- Two of these hold up the deck of a load port, one near each end.
- Below: a sheet-metal floor lying on two frame rails. The rails are 50 wide, with centres 370 apart.
- Above: the deck's underside, 30 above that floor. Its border is solid for 90 mm across the leg's width.
- M6 screws come down from the deck into the middle of each rail, 370 apart.
- Load: deck, stages and two full pods weigh about 55 kg, so 270 N on each leg, at rest.
- Indoors at 20 to 25 °C, in clean air; wiped with alcohol.
- Quantity: 48 a year.

Only the height of 30 mm and the screw spacing really matter here. A 30 x 20 flat bar of 6061 already has the height, so the leg is sawn to length, drilled twice and anodised, with no milling.

One bar reaches across both rails instead of a separate block on each. With two screws through it, it can't turn as they are tightened, and both ends have the same height because they come from the same bar.

It is 390 mm long, 10 mm past each screw, so both ends finish over a rail. The 20 mm width leaves about 7 mm of metal on each side of a 6.6 mm hole and sits well within the deck's 90 mm border.

Strength is no issue. If all 270 N were spread over the free 320 mm between the rails, it would give 10.8 N m, or 3.6 MPa.

CAD program (FreeCAD, mm):

```python
"""Deck leg."""

import FreeCAD as App
import Part
from FreeCAD import Vector

TUBE = 50
PLATE = 2
CLEARANCE = {3: 3.4, 4: 4.5, 5: 5.5, 6: 6.6, 8: 9, 10: 11, 12: 13.5}

SILL_Z, DECK_RAIL_Y = 810, -395  # top of the port's frame; its rail under the deck
PORT_DECK_Z = 842
DECK_LEG_SPAN, DECK_LEG_H = -TUBE / 2 - DECK_RAIL_Y, PORT_DECK_Z - SILL_Z - PLATE  # from the deck rail to the sill
span = DECK_LEG_SPAN
width = 20
height = DECK_LEG_H
m = 6

bar = Part.makeBox(width, span + width, height, Vector(-width / 2, -(span + width) / 2, 0))
for y in (-span / 2, span / 2):
    bar = bar.cut(Part.makeCylinder(CLEARANCE[m] / 2, height, Vector(0, y, 0)))

result = bar
Part.show(result)
```
